An empty cargo hook is too light to pull the drone's winch line down through the rotor wash. Add at least 1.6 kg just above it.

Datum: the flat top of the hook's round body, on its axis. The body is 43.8 mm across and 56 mm long, with two M5 threads facing outward on opposite sides, 30 mm below the datum. A swivel eye, 16 mm wide, stands 14 mm above the datum. Under the body hangs the jaw; as it opens, it swings out beyond the body and up to 52.5 mm below the datum, so your part must end above that. The 3 mm line comes down the axis and is tied to that eye, so the payload hangs on the eye and never on your part. The knot needs a space about 16 mm across and 18 mm long above the eye.

When fully raised, your part's flat top comes to rest 1 mm under a round fairlead, 26 mm across; that level is 50 mm above the datum. It gets wet, knocked about and set down on tarmac. We build 2,000 a year.

The part only has to be heavy, round and cheap, so it is turned from free-cutting steel. Lead would be smaller but soft and harmful, and aluminium would need three times the volume. Zinc plating, 0.01 mm thick, keeps the rust off where knocks chip the paint. It also guards the bore, which stays unpainted, as a coat of up to 0.1 mm could fill the gap round the hook.

It is a sleeve over the hook's body, which puts the mass low and adds little length. The 44 mm bore leaves 0.1 mm a side. Two cross holes through the 12 mm wall take M5 screws into the hook, and these carry only the weight of the sleeve itself. On the bare round face a cap head, 5 mm high, would have no flat seat and would stand out to 39 mm from the axis, 1 mm past the collar, where the tarmac knocks it. So each hole has a flat counterbore, 10 mm across and 6 mm deep, and the head ends at 33 mm, 1 mm inside the face. An M5 x 12 screw then reaches 5.9 mm into the hook.

Above the body the bore runs on for 16 mm, so the eye can swivel. Then comes an 18 mm pocket, 20 mm long, for the knot, and a 6 mm hole for the line. The line has only 1.5 mm of room a side, so it bears on the upper edge once the weight leans by about 2° or tips over on the tarmac. A sharp edge would cut it, and a cut line drops the payload. So both ends of the hole are rounded to a 3 mm radius, polished before the plating and kept free of paint.

Outside, the sleeve is 68 mm across, with a 76 mm collar and a 56 mm neck. The flat top, 48 mm wide, covers the fairlead. The steel comes to about 235.3 cm³ × 7.85 = 1.85 kg.

The part in build123d (millimetres):

```python
"""Counterweight. The origin is the middle of its flat top, 50 mm above the brief's datum, which lies at z = -50; z points up."""

import math
from collections import namedtuple
from build123d import *

CUT = Mode.SUBTRACT
CLEAR = {3: 3.4, 4: 4.5, 5: 5.5, 6: 6.6, 8: 8.4}
Bore = namedtuple("Bore", "at along d depth kind", defaults=["drill"])  # kind: drill, tap or ream
WEIGHT = [(3, 0, 3), (24, 0), (28, -4), (28, -30), (38, -34), (38, -46), (34, -50), (34, -100), (32, -102), (22, -102), (22, -34), (9, -34), (9, -14), (3, -14, 3)]  # the line's knot lies in the pocket over the hook's eye; the line's hole is rounded and polished at both ends
HOOK_SCREW_Z = -80


def outline(corners, z=0):
    """A closed wire through the corners, rounded where they have a radius."""
    points, runs = [Vector(c[0], c[1], z) for c in corners], []
    for k, (corner, p) in enumerate(zip(corners, points)):
        a, b = (points[k - 1] - p).normalized(), (points[(k + 1) % len(points)] - p).normalized()
        r, half = corner[2] if len(corner) > 2 else 0, math.radians(a.get_angle(b)) / 2
        runs.append((p + a * (r / math.tan(half)), p + (a + b).normalized() * (r / math.sin(half) - r), p + b * (r / math.tan(half))) if r else (p,))
    edges = []
    for run, following in zip(runs, runs[1:] + runs[:1]):
        edges += [Edge.make_three_point_arc(*run)] if len(run) > 1 else []
        edges.append(Edge.make_line(run[-1], following[0]))
    return Wire(edges)


def spun(profile):
    """A profile of (radius, z) revolved about z."""
    return Solid.revolve(Plane.XZ * Face(outline(profile)), 360, Axis.Z)


def rod(at, along, d, length):
    return Solid.make_cylinder(d / 2, length, Plane(at, z_dir=along))


def drill(bores):
    add([rod(b.at, b.along, b.d, b.depth) for b in bores], mode=CUT)


WEIGHT_BORES = [Bore((k * 34, 0, HOOK_SCREW_Z), (-k, 0, 0), CLEAR[5], 13) for k in (-1, 1)]
HEAD_SEATS = [Bore((k * 35, 0, HOOK_SCREW_Z), (-k, 0, 0), 10, 7) for k in (-1, 1)]  # flat counterbores, 6 deep; the cut starts 1 outside the round face

with BuildPart() as weight:
    add(spun(WEIGHT))
    drill(WEIGHT_BORES + HEAD_SEATS)

result = weight.part
```
